Inside a motor's terminal box, a 12-way signal plug has to be held upright and facing forward, so that the machine's cable can be plugged in by hand.

Datum: midway between two bosses, on their tops; y rearward, z up.

- Bosses: 10 mm across, with M4 threads at x = ±11, y = 0. The screws' heads are 8 mm across and are tightened from above.
- Plug: body 22 wide, 12 high and 22 mm long, its middle at y = −17, z = 15. It snaps in from the front. Its collar, 25 x 15 mm, and its latches leave 1.3 mm between them for the wall.
- The lid leaves 44 mm of height.
- Load: plugging and unplugging by hand.
- Dry, closed box.
- 2,000 a year.

The plug's latches decide the sheet: 1.2 mm fits their 1.3 mm gap with 0.1 mm of play. In DC01 steel that is stiff enough for a hand's push at this height. A laser-cut blank with one bend makes the whole part, and zinc plating protects it.

The upright's outer face stands at y = −17, where the plug's collar seats. The body then ends at y = −6, which leaves 2 mm to the screw heads and free access for a driver from above. The foot runs back to y = 7, past the bosses, and has two 4.5 mm holes.

The window is 22.2 x 12.2 mm, 0.1 mm clear of the plug on each side. With the upright 34 mm wide and 27 mm high, a frame of 5.9 mm is left beside and above it, and the collar covers the window's edge. The window starts 8.9 mm up, well clear of the bend's 1.2 mm inner radius.

The model, in CadQuery:

```python
"""Plug bracket."""

import cadquery as cq

CLEAR = {3: 3.4, 4: 4.5, 5: 5.5, 6: 6.6}
PLUG_EARS = 11
BRACKET_W, BRACKET_T, BRACKET_R, BRACKET_FOOT, BRACKET_H, PLUG_W, PLUG_H, PLUG_Z = 34, 1.2, 1.2, (-17, 7), 27, 22, 12, 15

back, front = BRACKET_FOOT
bracket = (
    cq.Workplane("YZ")
    .polyline([(back, 0), (front, 0), (front, BRACKET_T), (back + BRACKET_T, BRACKET_T), (back + BRACKET_T, BRACKET_H), (back, BRACKET_H)])
    .close()
    .extrude(BRACKET_W / 2, both=True)
)
bracket = bracket.edges(cq.selectors.NearestToPointSelector((0, back + BRACKET_T, BRACKET_T))).fillet(BRACKET_R)
bracket = bracket.edges(cq.selectors.NearestToPointSelector((0, back, 0))).fillet(BRACKET_R + BRACKET_T)

bracket = (
    bracket.copyWorkplane(cq.Workplane("XY", origin=(0, 0, BRACKET_T)))
    .rarray(2 * PLUG_EARS, 1, 2, 1)
    .hole(CLEAR[4])
)
bracket = bracket.cut(
    cq.Workplane("XY").box(PLUG_W + 0.2, 4 * BRACKET_T, PLUG_H + 0.2).translate((0, back, PLUG_Z))
)

result = bracket
```
